- The inner body of a drone's propeller blade, which turns clockwise seen from above. The outer blade is moulded round it in glass-filled nylon, in which thick solid sections leave voids.
- Datum: the blade's bolt axis at mid-thickness; x toward the tip, z up, leading edge toward -y.
- Root of the finished blade: 44 mm wide, 16 thick, with a 14.2 mm hole on the datum.
- Finished sections at x = 55 / 120 / 320 / 610 mm: chord 43 / 81 / 77 / 55, thickness 14 / 11.5 / 9.5 / 5.4, pitch 6 / 20 / 10.5 / 5.7 degrees. Thickness is taken along z. They are thickest at a fifth of the chord. Their leading edges lie 21 / 28 / 26.5 / 19 mm ahead of the bolt axis, measured along the chord, and from x = 55 the blade rises outward at 2.5 degrees. The tip, at 717 mm, is 2.8 thick.
- Full speed pulls the root with about 9 kN. The core must bond to the outer shot and share this.
- Mass must stay forward in the chord, or the blade flutters.
- 20,000 a year.

The core exists to split a thick blade into layers that each cool sound. It is moulded first, in the same glass-filled nylon as the outer shot, so the two bond and stretch alike.

At the root it is 6 mm thick, which leaves 5 mm for the outer shot above and below. Further out it thins with the blade: 5.2 mm at x = 120, 3.8 at 320 and 1.4 at 610, where 2 mm remains on either side. There it stops, because the rest of the blade is thin enough to mould solid.

It follows the blade's own camber and twist, so the outer layer is even as long as the core lies true in the second mould. Across the chord it starts 6% behind the leading edge. Beyond the root it fills only the thick forward part, ending near 55% at mid-span and at 36% by x = 610. The thin tail needs no core.

The root is 36 mm wide round the hole, so the outer shot wraps it by 4 mm at each side.

Nothing but the hole would hold a plain core in the second mould. The melt would bend its free 610 mm against the wall, and the 2 to 3 mm of nylon due on that side would be missing. So each face has two rows of pips, 3 mm across, that reach the finished blade's surface: 5 mm high at the root, about 3 at x = 120 and 2 at the core's end. One row stands ahead of the blade's thickest line and one behind it. The blade thins both ways from that line, so the core can't swing about the hole either. The first pips stand at x = 10, clear of the 32 mm friction washers that bear on the root. From there the gaps along the blade close evenly from 59 mm to 20, and the last pips stand at x = 607. With 1 MPa more melt pressure on one face, the thin end, 1.3 mm on average, would bend to the wall across 60 mm, but only about 0.5 mm across the last 20.

The outer blade's designer is asked to cut the same 3 mm pips out of the outer shot's model.

The model, in CadQuery:

```python
"""Clockwise blade core."""

import math
import cadquery as cq

DRAFT = 1
BLADE_ROOT_R = 22
BLADE_ROOT_THICK = 16
BLADE_SLEEVE = 14
BLADE_CONE = 2.5
BLADE_ROWS = [(34, 40, 14.5, 0, 20, 10.5), (55, 43, 14, 6, 21, 6.5), (85, 62, 12.5, 16, 24, 2.5), (120, 81, 11.5, 20, 28, 1.2), (170, 84, 11, 17, 29, 1),
              (215, 83, 10.5, 14.4, 28.5, 1), (260, 81, 10, 12.3, 28, 1), (320, 77, 9.5, 10.5, 26.5, 1), (380, 73, 8.9, 9.2, 25, 0.9),
              (500, 64, 7.4, 7.2, 22, 0.9), (610, 55, 5.4, 5.7, 19, 0.8), (680, 48, 3.9, 5.2, 16, 0.8), (717, 38, 2.8, 5.2, 10, 0.8)]  # x, chord, thickness, pitch angle, leading edge, trailing land; thicker in nylon than in carbon
BLADE_CREST = 0.2  # share of the chord at which a section is thickest
CORE_THICK, CORE_INSET, CORE_START = 6, 4, 0.06
CORE_ROWS = [(0.9, 5.5, 3), (0.85, 5.5, 3), (0.7, 5.5, 1.5), (0.62, 5.2, 1.2), (0.6, 4.8, 1), (0.59, 4.5, 1), (0.58, 4.2, 1),
             (0.56, 3.8, 1), (0.54, 3.4, 1), (0.48, 2.4, 1), (0.36, 1.4, 1)]  # its end as a share of the chord, thickness, land
PIP_D, PIP_ROOT = 3, (10, 15)  # the root's pips stand clear of the friction washers
PIP_X = (69, 126, 180, 231, 280, 326, 369, 409, 446, 480, 511, 539, 564, 587, 607)  # closer together as the core thins
BOTH = (1, -1)


def sin(angle):
    return math.sin(math.radians(angle))


def cos(angle):
    return math.cos(math.radians(angle))


def tan(angle):
    return math.tan(math.radians(angle))


def turned(profile, at=(0, 0, 0)):
    """Revolves a profile of (radius, height) about a vertical axis."""
    return cq.Workplane("XZ", origin=at).polyline(profile).close().revolve(360, (0, 0, 0), (0, 1, 0))


def blade_points(row, hand, core=None):
    """A cambered section, from the trailing edge over the back to the leading edge and home along the face. The core lies on the same camber line.
    Its thick nose and thin tail keep the mass near the line of lift, so that the blade neither twists up nor flutters."""
    x, chord, thick, pitch, lead, land = row
    rise, camber, points = max(x - BLADE_ROWS[1][0], 0) * tan(BLADE_CONE), 0.3 * thick * (1 - land / thick) ** 2, []
    start, end, thick, land = (CORE_START, *core) if core else (0, 1, thick, land)
    for k in range(-8, 9):
        u = (1 - cos(180 * k / 8)) / 2
        half = u ** 0.5 * ((thick / BLADE_CREST ** 0.5 - land) * ((1 - u) / (1 - BLADE_CREST)) ** 2 + land) / 2
        share = start + (end - start) * u
        along = lead - share * chord
        points.append((x, hand * along * cos(pitch), rise + along * sin(pitch) + 4 * camber * share * (1 - share) - math.copysign(half, k)))
    return points


def aerofoil(hand, core=False):
    sections = []
    for row, inner in zip(BLADE_ROWS, CORE_ROWS if core else [None] * len(BLADE_ROWS)):
        points = [p[1:] for p in blade_points(row, hand, inner)]
        sections.append(cq.Workplane("YZ", origin=(row[0], 0, 0)).spline(points).close().val())
    return cq.Workplane(obj=cq.Solid.makeLoft(sections, core))


def blade_eye():
    r, high = (BLADE_SLEEVE + 0.35) / 2, BLADE_ROOT_THICK / 2
    return turned([(0, -high), (r, -high), (r - high * tan(0.55), 0), (r, high), (0, high)])


def blade_root():
    r = BLADE_ROOT_R - CORE_INSET
    left, right = 1 - r, BLADE_ROWS[0][0] + 4 - CORE_INSET / 2
    outline = (
        cq.Sketch()
        .push([((left + right) / 2, 0)])
        .rect(right - left, 2 * r)
        .reset()
        .vertices("<X")
        .fillet(r - 3)
        .reset()
        .vertices(">X")
        .fillet(1)
        .reset()
    )
    return cq.Workplane("XY").placeSketch(outline).extrude(CORE_THICK / 2, both=True, taper=DRAFT).cut(blade_eye())


def pip_spots(hand):
    """Two rows along the middle of the core, one ahead of the blade's thickest line and one behind it."""
    sections = [blade_points(row, hand, inner) for row, inner in zip(BLADE_ROWS, CORE_ROWS)]
    rows = [[(cq.Vector(*s[8 - k]) + cq.Vector(*s[8 + k])) * 0.5 for s in sections] for k in (2, 6)]  # 15% and 85% of the way across the core
    return [(a + (b - a) * ((x - a.x) / (b.x - a.x))).toTuple() for row in rows for a, b in zip(row, row[1:]) for x in PIP_X if a.x <= x < b.x]


def pip(at, high):
    """A pip on each face, drafted both ways from the middle of the core."""
    r, tip = PIP_D / 2, PIP_D / 2 - high * tan(DRAFT)
    return turned([(0, -high), (tip, -high), (r, 0), (tip, high), (0, high)], at)


def blade_core(hand):
    """The first of two shots, so that no wall is thick enough to leave voids. Its pips hold it between the walls of the second mould."""
    core = aerofoil(hand, core=True).union(blade_root())
    pips = cq.Compound.makeCompound([pip(at, BLADE_ROOT_THICK).solids().val() for at in pip_spots(hand)])
    core = core.union(cq.Workplane(obj=pips).intersect(aerofoil(hand)))  # they end on the finished blade's surface
    for side in BOTH:
        core = core.union(pip((PIP_ROOT[0], side * PIP_ROOT[1], 0), BLADE_ROOT_THICK / 2))
    return core


result = blade_core(-1)
```
